When a dispenser is cleaned, its piston is taken out through the top of the sleeve that the hand moves. It must go back at exactly the same height. Design the piece that holds the piston's adjusting screw in the sleeve.

Heights are from the sleeve's top face.
- Sleeve: inside thread 42 x 1, 12.5 mm deep; the top face is 44 mm across.
- Adjusting screw: 18 x 1, 18 mm long, on the axis, its lower end at -13 mm. It is trimmed 1.5 mm each way.
- A lock nut on the screw bears on this part; a 24 mm tube spanner must fit round it.
- Room: fixed parts below reach up to -14.5 mm; a cover leaves 5 mm above, 45 mm wide up to 3.5 mm and 42 mm wide at the top. Over the screw it leaves 8.7 mm, 19.7 mm wide.
- Removed and fitted by fingers alone.
- Load: 20 N along the axis. Steam at 121 °C.
- 20,000 a year.

Repeatable height comes from a hard stop, not from the thread. A 44 mm rim lands on the sleeve's top face every time, and the 42 x 1 thread, 10.5 mm long, only pulls it down.

The rest is a cup. Its central boss, 8 mm high with 2.4 mm walls, carries the 18 x 1 thread, and its top is the face for the lock nut. The cup is 37 mm wide inside, which leaves room for the tube spanner. Four ribs tie boss to wall, so the 20 N does not rest on the 2.4 mm floor alone.

The rim stands 3.5 mm above the sleeve, under the cover, with 24 small ribs for the fingers.

PP bears the steam. In the mould two splits form the outer thread and an unscrewing core the inner one. The even 2.4 mm walls help to keep both threads round.

CAD program (CadQuery, mm):

```python
"""Piston mount. Fingers screw it down until its rim seats on the sleeve, so the piston comes out and goes back with its calibration.

z = 0 is its underside, 10.5 mm below the sleeve's top face.
"""

import cadquery as cq

DRAFT = 0.5
HEAD_THREAD = (42, 1)
TRIM_THREAD = (18, 1)  # one turn trims the dose by 0.1 mL
MOUNT_H, MOUNT_WALL, MOUNT_RIM_D, MOUNT_RIM_H, BOSS_H = 10.5, 2.4, 44, 3.5, 8


def grip_ribs(count, across, width, height, start=0):
    return (
        cq.Workplane("XY", origin=(0, 0, start))
        .polarArray(across / 2 - 0.8, 0, 360, count)
        .rect(1.6, width)
        .extrude(height, taper=DRAFT)
    )


r, rim, boss, wall, top = HEAD_THREAD[0] / 2, MOUNT_RIM_D / 2, TRIM_THREAD[0] / 2, MOUNT_WALL, MOUNT_H + MOUNT_RIM_H
mount = (
    cq.Workplane("XZ")
    .polyline([(boss, 0), (r - 0.5, 0), (r, 0.5), (r, MOUNT_H), (rim, MOUNT_H), (rim, MOUNT_H + 1), (r + 0.3, MOUNT_H + 1), (r + 0.2, top),
               (r - wall + 0.1, top), (r - wall - 0.1, wall), (boss + wall + 0.1, wall), (boss + wall, BOSS_H), (boss, BOSS_H)])
    .close()
    .revolve(360, (0, 0, 0), (0, 1, 0))
)
# both corners of the groove's floor
mount = mount.edges(cq.selectors.BoxSelector((-1, -1, wall - 0.1), (1, 1, wall + 0.1))).fillet(0.6)

mount = mount.union(grip_ribs(24, MOUNT_RIM_D - 0.2, 2, MOUNT_RIM_H - 0.7, start=MOUNT_H + 0.5))

webs = (
    cq.Workplane("XY")
    .polarArray((r + boss) / 2, 0, 360, 4)
    .rect(r - boss - wall, 1.8)
    .extrude(BOSS_H - 0.5, taper=1)
)
mount = mount.union(webs)

result = mount
```
